Between the waist and shoulder actuators of a robot arm there has to be a link that turns with the waist. Ten a year, one per arm.

Datum: the waist axis, on the waist's output face; y runs along the shoulder actuator.
- Waist output, below: 46 mm disc with eight M3 threads on a 38 mm circle, the first on the x axis. Two 4 mm dowels on the same circle, at 22.5° and 202.5°, stand 4.76 mm proud; a 4 mm centre pin stands 4 mm proud. The waist's 54 mm square case begins 6 mm below the face.
- Shoulder actuator, above: 54 mm wide, lying flat. It has M3 threads at x = ±20, every 12 mm from y = −50 to 34.
- Arm plates swing past at y = −74 and y = 59.
- A lead clip with an M3 screw goes on the side at x = −27, y = 26.

Loads: 37 N·m tipping, 70 N·m peak torque about the axis.

Torque goes through the dowels. At 70 N·m each takes 70 / 0.038 = 1.84 kN, which presses on the plate with 1,840 / (4 × 4.76) = 97 MPa. 6061-T6 bears that without help from screw friction. Tipping pulls the most loaded M3 screw with about 270 N.

The plate is 6.35 mm thick, 54 mm wide like the actuator, and runs from y = −62 to 44, clear of both swinging arm plates. It is laser-cut; then the dowel and centre holes are reamed to 4.03 mm on the mill in one set-up, so that they fit the pins without forcing. Tumbling and anodising finish it.

The eight waist screws are countersunk from above, since the shoulder actuator lies over their heads. That actuator is screwed from below. Only the rows at y = −50, −38 and 34 are used: the rows between lie over the waist's case, where no key gets in.

The thickness also leaves room for the clip's M3 thread in the edge.

The model, in CadQuery:

```python
"""Turret plate."""

import cadquery as cq

SLAB = 6.35
PITCH = 0.5  # M3
CLEAR = 3.4  # M3
SUNK_HEAD = 6.8  # ISO 10642, M3
PIN_SLIP = 0.03
SIDE = 54
PCD = 38
COLUMN = 20
FIRST_ROW = 24
DOWEL = 4
ROW_PITCH = 12
PIN_D = 4
CLOCK_PIN_ANGLE = 22.5
SHOULDER_FORK = 74
TURRET_Y, TURRET_ROWS = (-62, 44), (0, 1, 7)
TURRET_CLIP_Y = 26

TURRET_SCREWS = [
    (x, FIRST_ROW + ROW_PITCH * k - SHOULDER_FORK)
    for x in (-COLUMN, COLUMN)
    for k in TURRET_ROWS
]

plate = (
    cq.Workplane("XY")
    .center(0, sum(TURRET_Y) / 2)
    .rect(SIDE, TURRET_Y[1] - TURRET_Y[0])
    .extrude(SLAB)
    .edges("|Z")
    .fillet(4)
)

plate = (
    plate.faces(">Z")
    .workplane(origin=(0, 0, SLAB))
    # horn screws
    .polarArray(PCD / 2, 0, 360, 8)
    .cskHole(CLEAR, SUNK_HEAD, 90)
    .pushPoints(TURRET_SCREWS)
    .hole(CLEAR)
    # Two dowels on the horn's screw circle clock the next link and carry its torque
    .polarArray(PCD / 2, CLOCK_PIN_ANGLE, 360, 2)
    .hole(DOWEL + PIN_SLIP)
    .pushPoints([(0, 0)])
    .hole(PIN_D + PIN_SLIP)
)

# Blind thread for the clip; the tap drill goes two pitches further.
thread_r, depth = 3 / 2, 7.5
core, end = (3 - PITCH) / 2, depth + 2 * PITCH
clip_hole = (
    cq.Workplane("XY", origin=(-SIDE / 2, TURRET_CLIP_Y, SLAB / 2))
    .polyline([
        (0, 0),
        (0, thread_r),
        (depth, thread_r),
        (depth, core),
        (end, core),
        (end + 0.6 * core, 0),
    ])
    .close()
    .revolve(360, (0, 0), (1, 0))
)

result = plate.cut(clip_hole)
```
